- One of two cheeks that join a level arm to an upright post and hold up a fruit tray. Datum: the lower rear corner of the joint, x forward, y up.
- Post: 20 × 20 mm slotted profile, x = 0 to 20, running upward from y = 0.
- Arm: the same profile, y = 0 to 20, starting at x = 20 and 110 long.
- Slots for M4 nuts run along the middle of each side face.
- Load on the pair: about 8 N m of bending at the post, and 30 N down.
- It rides on a robot's wrist, so every gram counts.
- Juice, dew. 40 a year.

A flat cheek on each side of the joint is the simplest way to make two profiles stiff at a corner, and the laser cuts it whole. 3 mm 5052 sheet resists damp and juice uncoated.

It covers 80 mm of the arm and 75 mm of the post, with a sloping edge between. Four 4.5 mm holes lie over the slots: at y = 30 and 60 on the post, and at x = 40 and 85 on the arm.

Each cheek takes 4 N m. On the post's screws, 30 mm apart, that is 133 N each. These forces act across the slots, where the nuts bear on metal. Only the small weight relies on friction.

A rounded triangular opening takes out metal between the profiles. It leaves about 11 mm along the sloping edge, which carries the pull.

The model, in build123d:

```python
"""Gusset. The joint's lower rear corner lies at x = 5, y = -305."""

import math
from build123d import *

CLEAR = {3: 3.4, 4: 4.5, 5: 5.5, 6: 6.6, 8: 9, 10: 11}
HANGER_T = 5
POST = 20
POST_Y = (-305, -50)
GUSSET_SCREWS = ((15, -245), (15, -275), (45, -295), (90, -295))


def polar(r, angle):
    return r * math.cos(math.radians(angle)), r * math.sin(math.radians(angle))


def outline(points):
    """A face through points (x, y); a third number is the radius of an arc to that point, positive if it turns right."""
    edges = [RadiusArc(a[:2], b[:2], b[2], mode=Mode.PRIVATE).edge() if len(b) > 2 else Edge.make_line(a[:2], b) for a, b in zip(points, [*points[1:], points[0]])]
    return Face(Wire(edges))


def normals(discs):
    """For discs (x, y, r) in anticlockwise order: the outward direction of the tangent from each to the next."""
    pairs = zip(discs, [*discs[1:], discs[0]])
    return [math.degrees(math.atan2(b[1] - a[1], b[0] - a[0]) - math.acos((a[2] - b[2]) / math.dist(a[:2], b[:2]))) for a, b in pairs]


def web(*discs):
    """The face that a band round the discs encloses."""
    ways, edges = normals(discs), []
    on = lambda disc, angle: Vector(disc[:2]) + Vector(polar(disc[2], angle))
    for k, disc in enumerate(discs):
        start, sweep = ways[k - 1], (ways[k] - ways[k - 1]) % 360
        edges.append(Edge.make_three_point_arc(*(on(disc, start + f * sweep) for f in (0, 0.5, 1))))
        edges.append(Edge.make_line(on(disc, ways[k]), on(discs[(k + 1) % len(discs)], ways[k])))
    return Face(Wire(edges))


z, y = HANGER_T, POST_Y[0]
with BuildPart() as gusset:
    with BuildSketch():
        add(outline([(z, y), (z + 100, y), (z + 100, y + POST), (z + POST, y + 75), (z, y + 75)]))
        add(web((z + 26, y + 26, 3), (z + 66, y + 26, 3), (z + 26, y + 53, 3)), mode=Mode.SUBTRACT)
        with Locations(*GUSSET_SCREWS):
            Circle(CLEAR[4] / 2, mode=Mode.SUBTRACT)
    extrude(amount=3)

result = gusset.part
```
